Background: a submersible trims itself with four round water tanks. Each hangs by one end from an upright bulkhead. We need that end wall.

Requirements:
- Close a polypropylene pipe of 434 mm bore and 8 mm wall, watertight.
- Hang from a 10 mm aluminium bulkhead with four 9 mm holes for M8 screws, in a 230 mm square centred on the pipe's axis. The screws come from the bulkhead's far side, and nobody can reach inside the finished tank.
- Carry the full tank in air: 67 kg, with its centre of mass 205 mm from the bulkhead.
- Stand 0.2 bar of inside pressure; the bulkhead lies close behind the wall.
- Resist sea water.
- Quantity: eight a year.

It has to be welded to a polypropylene pipe, so it is polypropylene too: a disc laser-cut from 8 mm sheet, the same thickness as the pipe's wall, so both sides of the weld heat alike. At 433.6 mm across it drops into the bore with 0.2 mm all round, and the pipe centres it for welding.

With no access inside, the threads must be set from outside. Four 11 mm holes on the 230 mm square take closed-end M8 rivet nuts of A4 stainless steel, made for sheet of 6 to 9 mm, with a seal under the head. The closed end keeps the water from the thread, and the seal stops it leaking out round the nut's body.

The hanging tank makes 657 N x 0.205 m = 135 N m. Shared by the two upper screws over 230 mm, that is about 290 N each. The nut's crimped collar inside the tank takes that pull; spread to 16 mm, it presses on the plastic with under 3 MPa.

Inside pressure pushes the disc towards the bulkhead, which limits its bulge, so it needs no ribs.

The part in CadQuery (millimetres):

```python
"""Tank back."""

import cadquery as cq

TANK_D = 450
TANK_WALL = 8
TANK_PITCH = 230

RIVET_NUT = (11, 16, 1.5, 24)  # body, flange, its thickness, length

result = (
    cq.Workplane("XY")
    .circle(TANK_D / 2 - TANK_WALL - 0.2)
    .extrude(TANK_WALL)
    # For the rivet nuts.
    .pushPoints([(x * TANK_PITCH / 2, y * TANK_PITCH / 2) for x in (-1, 1) for y in (-1, 1)])
    .circle(RIVET_NUT[0] / 2)
    .cutThruAll()
)
```
